The operator steadies and lifts a 13 kg welding carriage by a bar handle standing square out of its front, and this piece joins that bar to the gear unit. The unit offers a flat face with four M5 threads at ±18 and ±11.5 mm from the centre, round an open 22 mm bore that this piece covers; the steel bar arrives at the centre with an 8 mm spigot and a 17 mm foot, and ends 85 mm in front of the piece. Allow for the whole weight, 130 N, on the bar's end in any direction, outdoor use, and ten a year.

The weight on the bar's end makes 130 N × 85 mm = 11 N m. Across the closer pair of bolt rows, 23 mm apart, that is 480 N, or 240 N a bolt, which M5 carries easily.

A flat plate is enough. Each bolt stands 21.4 mm from the centre, 12.9 mm outside the bar's foot. A load across the wider rows gives 153 N a bolt, so one toward a corner puts at most √(240² + 153²) = 285 N on a single bolt. 285 N × 12.9 mm over a strip of 3 mm sheet as wide as the foot, 17 mm, is about 145 MPa, and mild steel yields at 235 MPa. Mild steel is chosen because the bar is welded in.

The plate is laser-cut, 74 × 56 mm with 5 mm corners. The centre hole is 8.2 mm, so the spigot places the bar before welding. The four 5.5 mm holes leave the bolts room for small errors in the unit's threads. Plate and bar are zinc-plated together after welding, which covers the heat-marked steel as well.

The model, in FreeCAD:

```python
"""Handle plate."""

import FreeCAD as App
import Part
from FreeCAD import Vector

CLEAR = {3: 3.4, 4: 4.5, 5: 5.5, 6: 6.6, 8: 9.0, 10: 11.0}  # ISO 273 medium
LOBES = [(x * 18, y * 11.5) for x in (1, -1) for y in (1, -1)]
HANDLE_W = 74
HANDLE_H = 56
HANDLE_T = 3
HANDLE_R = 5
HANDLE_SPIGOT_D = 8


def slab(x0, x1, y0, y1, height, radius=0):
    box = Part.makeBox(x1 - x0, y1 - y0, height, Vector(x0, y0, 0))
    if not radius:
        return box
    corners = [e for e in box.Edges if e.BoundBox.ZLength > height / 2]
    return box.makeFillet(radius, corners)


def hole(x, y, radius):
    return Part.makeCylinder(radius, HANDLE_T + 2, Vector(x, y, -1))


plate = slab(-HANDLE_W / 2, HANDLE_W / 2, -HANDLE_H / 2, HANDLE_H / 2, HANDLE_T, HANDLE_R)
plate = plate.cut(hole(0, 0, (HANDLE_SPIGOT_D + 0.2) / 2))
for x, y in LOBES:
    plate = plate.cut(hole(x, y, CLEAR[5] / 2))

result = plate
Part.show(result)
```
